When a drone carries a sensor under its tail, its right rear foot must reach about 22 mm further down. This piece adds that length and comes off again with a screwdriver. The datum is the centre of the motor pod's upper rim, with the rotor's axis upright. The pod is round, 25.4 mm across, and its sole lies 13.4 mm down at the centre, sloping 6 degrees along the arm. The motor's base, 23.5 mm across, stands inside the rim, and the spinning bell starts 3.5 mm above it. A lamp housing on the pod's outer end takes up 30 degrees to each side of the arm's line and must stay free. Level ground is 37.5 mm down, tilted about 7 degrees to the rotor. A small strap hooks over the rim on the side opposite the piece and needs a screw 15.6 mm down. A bad landing puts 50 N on the foot; 20,000 a year.

The pod offers no threads for this, so the extension has to grip it. A curved wall, 1.7 mm thick, wraps 111 degrees of the pod and hooks about 0.5 mm over the rim, low enough to stay under the bell. It stops 31 degrees short of the arm's line, clear of the lamp.

A bridge 5.6 mm wide crosses under the sole and follows its slope. At its far end it takes the strap's screw, which pulls both hooks inward and clamps the pod between them. The landing load goes from the bridge straight into the sole, not through the hooks.

Below the pod the wall narrows to a leg. At its slimmest about 24 mm², 20 in the wall and 4 in a rib inside, carry 50 N, 2.1 MPa in plain compression. Loads off its centre bend it harder, so the rib stiffens it. The foot widens into a sole cut parallel to the ground. Glass-filled nylon gives the stiffness, and a mould the curved shape.

CAD program (build123d, mm):

```python
"""Right leg extension."""

import math
from build123d import *

CUT = Mode.SUBTRACT
LEFT, RIGHT = SIDES = (1, -1)
UP = (0, 0, 1)
LEAST = 0.6
TAP_PILOT = 1.35
FRONT_HUB, FRONT_CANT = (123, 161.5, 72), (-6, -1, 0)
REAR_HUB, REAR_CANT = (-123.5, 128, 65.5), (-6, 3, 0)
HUB_TOP = 28.5
FRONT_PIVOT = (74, 31, 70)
REAR_PIVOT = (-35, 31.5, 50)
REAR_BEARING = 70.5
POD_D = 25.4
POD_DEPTH, ARM_SLOPE = {"front": 8, "rear": 9.8}, {"front": 7.3, "rear": 6}
ROOT_OFFSET = 2
FOOT_DEPTH = 3.6
EXTENSION = [(3, -142, -31), (-14.5, -142, -31), (-15.5, -106, -46), (-23, -106, -54), (-28, -106, -48), (-33, -106, -36), (-43, -106, -33)]  # z, bearings of its edges
CLAMP_Z = -15.6
SOLE_TOP = -34.6


def on(z=0, x=0, y=0):
    return Plane((x, y, z))


def side_view(y=0):
    """Sketches of (x, z) that grow toward -y."""
    return Plane((0, y, 0), x_dir=(1, 0, 0), z_dir=(0, -1, 0))


def handed(part, side):
    return part if side == LEFT else part.mirror(Plane.XZ)


def polar(r, angle):
    return r * math.cos(math.radians(angle)), r * math.sin(math.radians(angle))


def tan(angle):
    return math.tan(math.radians(angle))


def shape(points, plane=Plane.XY, r=0):
    """A face from its corners (u, v) or (u, v, radius)."""
    if sum(a[0] * b[1] - b[0] * a[1] for a, b in zip(points, points[1:] + points[:1])) < 0:
        points = points[::-1]
    corners, ends, edges = [Vector(p[0], p[1]) for p in points], [], []
    for k, here in enumerate(corners):
        back, ahead = ((corners[i % len(corners)] - here).normalized() for i in (k - 1, k + 1))
        radius, half = (points[k][2] if len(points[k]) > 2 else r), math.radians(back.get_angle(ahead) / 2)
        run = radius / math.tan(half) if half < 1.56 else 0
        ends.append((here + back * run, here + ahead * run))
        if run:
            edges.append(Edge.make_three_point_arc(ends[-1][0], here + (back + ahead).normalized() * (radius / math.sin(half) - radius), ends[-1][1]))
    edges += [Edge.make_line(a[1], b[0]) for a, b in zip(ends, ends[1:] + ends[:1]) if (a[1] - b[0]).length > 1e-6]
    face = Face(Wire(edges))
    return plane * (face if face.normal_at().Z > 0 else -face)


def post(d, at, height, way=UP, draft=0):
    """A round boss, pin or hole that narrows by its draft."""
    plane = Plane(at, z_dir=way)
    return Solid.make_cone(d / 2, d / 2 - height * tan(draft), height, plane) if draft else Solid.make_cylinder(d / 2, height, plane)


def pilot(at, depth, way=UP):
    """The cored hole for a thread-forming screw."""
    return post(TAP_PILOT + 0.05, at, depth, way, LEAST)


def block(x0, x1, y0, y1, z0, z1):
    return Solid.make_box(abs(x1 - x0), abs(y1 - y0), abs(z1 - z0), Plane((min(x0, x1), min(y0, y1), min(z0, z1))))


def slab(plane, low, high, size=400):
    """All that lies between two heights over a plane."""
    return plane * block(-size, size, -size, size, low, high)


def ruled(*faces):
    return Solid.make_loft([face.outer_wire() for face in faces], ruled=True)


def tapered(points, plane, height, draft=LEAST, r=0):
    """An outline drawn out along its plane's normal between two sections, the far one smaller by the draft."""
    turn_of = sum(a[0] * b[1] - b[0] * a[1] for a, b in zip(points, points[1:] + points[:1]))
    return ruled(shape(points, plane, r), shape(inset(points, math.copysign(1, turn_of) * abs(height) * tan(draft)), plane.offset(height), r))


def corners(u0, u1, v0, v1):
    return [(u0, v0), (u1, v0), (u1, v1), (u0, v1)]


def turn(profile):
    """A profile (radius, z) for revolve."""
    return shape(profile, side_view())


def inset(points, d):
    """An anticlockwise outline, d smaller all round."""
    corners, out = [Vector(*p) for p in points], []
    for k, here in enumerate(corners):
        a, b = (here - corners[k - 1]).normalized(), (corners[(k + 1) % len(corners)] - here).normalized()
        moved = here + Vector(-a.Y - b.Y, a.X + b.X) * (d / (1 + a.dot(b)))
        out.append((moved.X, moved.Y))
    return out


def seat(end):
    """The left motor's seat: z along the rotor, x outward along the arm."""
    hub, cant = (FRONT_HUB, FRONT_CANT) if end == "front" else (REAR_HUB, REAR_CANT)
    axis = Plane(Rot(*cant)).z_dir
    origin = Vector(hub) - axis * HUB_TOP
    root = Vector(FRONT_PIVOT) + Vector(ROOT_OFFSET, 0, 0) if end == "front" else Vector(REAR_PIVOT) + rear_axis() * 9
    return Plane(origin, x_dir=axis.cross(origin - root).cross(axis), z_dir=axis)


def rear_axis():
    """The left rear hinge's axis, square to its rotor."""
    return Vector(*polar(1, REAR_BEARING + 90)).cross(Plane(Rot(*REAR_CANT)).z_dir).normalized()


def within(plane, frame):
    return Plane(frame.location.inverse() * plane.location)


def extension_outside():
    """The outer line (radius, z) of a leg extension's wall."""
    r = POD_D / 2 + 0.15
    return [(r + 0.2, -42), (r + 0.2, -20), (r + 1.7, -15), (r + 1.7, 1.4)]


def make_leg_extension(side=LEFT):
    """Wraps the outboard side of a rear pod and hooks over its rim; its bridge carries the foot and takes the strap's screw."""
    r, floor = POD_D / 2 + 0.15, within(Plane.XY, seat("rear"))
    wall = Solid.revolve(turn([(r - 0.85, 1.4), (r - 0.85, 0.05), (r, 0.05), (r, -14), (r - 1.6, -19), (r - 1.6, -42), *extension_outside()]), 360, Axis.Z)
    sole = -POD_DEPTH["rear"] - FOOT_DEPTH / math.cos(math.radians(ARM_SLOPE["rear"]))
    bridge = [(x, z - x * tan(ARM_SLOPE["rear"]) * (z == sole)) for x, z in corners(-2.8, 2.8, CLAMP_Z - 2.3, sole)]
    with BuildPart() as part:
        add(wall & ruled(*(shape([polar(5, a), polar(20, a), (0, -30), polar(20, b), polar(5, b)], on(z)) for z, a, b in EXTENSION)))
        # The bridge, a stiffening rib and the sole
        add([tapered(bridge, side_view(-r - 0.2), -2 * r + 0.2), tapered(corners(-2.8, -1.2, -42, -17), side_view(1.2 - r), -3.4),
             tapered(corners(-2.6, 8.5, -45, SOLE_TOP), side_view(-r), -5.5) & post(2 * r - 2, (0, 0, -45), 25)])
        add([slab(floor, -20, 0), pilot((0, r - 0.4, CLAMP_Z), 6.5, (0, -1, 0))], mode=CUT)
    return handed(part.part, side)


extension = make_leg_extension()
part = extension
side = RIGHT

result = part if side == LEFT else part.mirror(Plane.XZ)
```
